Between the pivot housing and the headshell of a record player's tonearm runs a straight link, which is to be designed. Each of the two plastic neighbours has a round socket, 15 mm deep, which widens from 6.39 mm at its bottom to 6.70 mm at its mouth, and the bottoms of the sockets are 163 mm apart. Four leads, each 0.4 mm thick, pass from end to end and carry a signal of 2.5 mV, so they must be screened from hum. A 2.2 mm tapping screw comes up through the rear socket, 5 mm from its bottom, and must make electrical contact. A held arm is loaded with 0.5 N at the stylus, 185 mm ahead of the rear socket's mouth. Every gram counts for tracking: 5 g is the limit. Production is 100,000 a year.

Screening calls for metal, and the mass limit for a light one. A drawn tube of aluminium 6063-T6 also gives the leads their passage, and needs only sawing, one drilled hole and anodising.

The stock size of 6.35 mm leaves 0.04 mm for glue across the sockets' bottoms and 0.35 mm across their mouths. The glue must therefore be one that fills gaps, such as epoxy, and a jig must hold the tube straight until it sets. With a 0.4 mm wall, the mass is 7.5 mm2 x 163 mm x 0.0027 g/mm3 = 3.3 g. The bore of 5.55 mm takes the four leads easily.

The worst bending is at the mouth of the rear socket: 0.5 N x 185 mm / 10.5 mm3 = 9 MPa, so strength does not ask for a thicker wall.

Anodising protects the surface but insulates it. The hole for the earth screw is therefore only 1.7 mm, drilled through the lower wall 5 mm from the rear end. The 2.2 mm screw cuts its thread through the film into bare metal.

The model, in CadQuery:

```python
"""Arm tube.

The origin is the arm's pivot, 33 mm behind the rear socket's bottom. The headshell lies towards -Y, and Z points up.
"""

import cadquery as cq

SMALL_PILOT = 1.7
TUBE_D = 6.35
TUBE_WALL = 0.4
TUBE_Y = (-196, -33)
EARTH_Y = -38

tube = (
    cq.Workplane("XZ", origin=(0, TUBE_Y[1], 0))
    .circle(TUBE_D / 2)
    .circle(TUBE_D / 2 - TUBE_WALL)
    .extrude(TUBE_Y[1] - TUBE_Y[0])
)

# the earth screw cuts its thread through the anodising
earth_hole = cq.Workplane("XY").center(0, EARTH_Y).circle(SMALL_PILOT / 2).extrude(-TUBE_D)

result = tube.cut(earth_hole)
```
